Inside a robot joint, this ring must keep a bearing's outer ring in place and carry a gear ring above it. Heights are from a step in the housing, where the bore is 50: the bearing's shim, 31 inside and 36 outside, lies level with the step; the fixed gear ring must rest at 7.3; and a 35 mm gear cup turns within, its underside at 2.3 and its central boss 23 across. Six M3 screws on radius 22 pass through to the housing with 3 kN each, the bearing itself may be nipped by 0.01 mm at most, and the yearly need is 26.

The screws draw 18 kN together, far too much for a thin bearing ring. So the retainer stands on the housing's step, and the load crosses solid metal: 18,000 N on about 675 mm² of end face is 27 MPa, easy for 6061-T6. Only a lip reaches inward over the bearing, and the picked shim sets how hard it nips.

The lip is 1.8 thick with a bore of 31. That covers the shim's full width and stays 0.5 under the turning cup. Above the lip the bore is 36, then 38 from a height of 3.8, to give the cup more air. Holes of 3.4 leave 1.3 to that bore and 1.2 to the outside.

It is turned from bar, then drilled. The outside is 49.8, so it drops into the bore freely; it needn't centre anything.

CAD program (FreeCAD, mm):

```python
"""Bearing retainer. z = 0 is the middle of the housing, 3.3 above the step that the retainer stands on."""

import math
import FreeCAD as App
import Part
from FreeCAD import Vector


def polar(r, angle):
    return r * math.cos(math.radians(angle)), r * math.sin(math.radians(angle))


def ring(r, *angles):
    return [polar(r, a) for a in angles]


CLEAR = {2: 2.4, 2.5: 2.9, 3: 3.4, 4: 4.5, 6: 6.6}
LEAD_IN, BREAK = 0.5, 0.3  # chamfers
CROSS_D = 36
CROSS_W = 8
LIP_D, LIP_Z = 31, -11.5
CROSS_Z = LIP_Z + CROSS_W
OUTER_SHIM = 0.2
STEP_Z = CROSS_Z + OUTER_SHIM  # the retainer lies on this step, and the circular spline on the retainer: the cover's screws draw solid metal together
SPLINE_Z = 4
COVER_SCREWS = ring(22, *range(30, 360, 60))
RETAINER_D, RETAINER_ROOM, RETAINER_LIP, RETAINER_STEP_Z = 49.8, 38, 1.8, 0.5


def turned(*profile):
    """Revolves a profile of (diameter, z) about z; a third number chamfers that corner."""
    points = []
    for k, (d, z, *chamfered) in enumerate(profile):
        here = Vector(d / 2, 0, z)
        for other in (profile[k - 1], profile[(k + 1) % len(profile)]) if chamfered else ():
            points.append(here + (Vector(other[0] / 2, 0, other[1]) - here).normalize() * chamfered[0])
        points += [] if chamfered else [here]
    face = Part.Face(Part.makePolygon(points + points[:1]))
    return face.revolve(Vector(0, 0, 0), Vector(0, 0, 1), 360)


def drilled(shape, top, spots, d, depth):
    return shape.cut([Part.makeCylinder(d / 2, depth, Vector(x, y, top - depth)) for x, y in spots])


def retainer_outside(back):
    return [(RETAINER_D, STEP_Z, LEAD_IN), (RETAINER_D, back, BREAK)]


def retainer_inside(back):
    return [(RETAINER_ROOM, back, BREAK), (RETAINER_ROOM, RETAINER_STEP_Z), (CROSS_D, RETAINER_STEP_Z), (CROSS_D, STEP_Z + RETAINER_LIP),
            (LIP_D, STEP_Z + RETAINER_LIP), (LIP_D, STEP_Z)]


back = SPLINE_Z

clamp = turned(*retainer_outside(back), *retainer_inside(back))
clamp = drilled(clamp, back, COVER_SCREWS, CLEAR[3], back - STEP_Z)

result = clamp
Part.show(result)
```
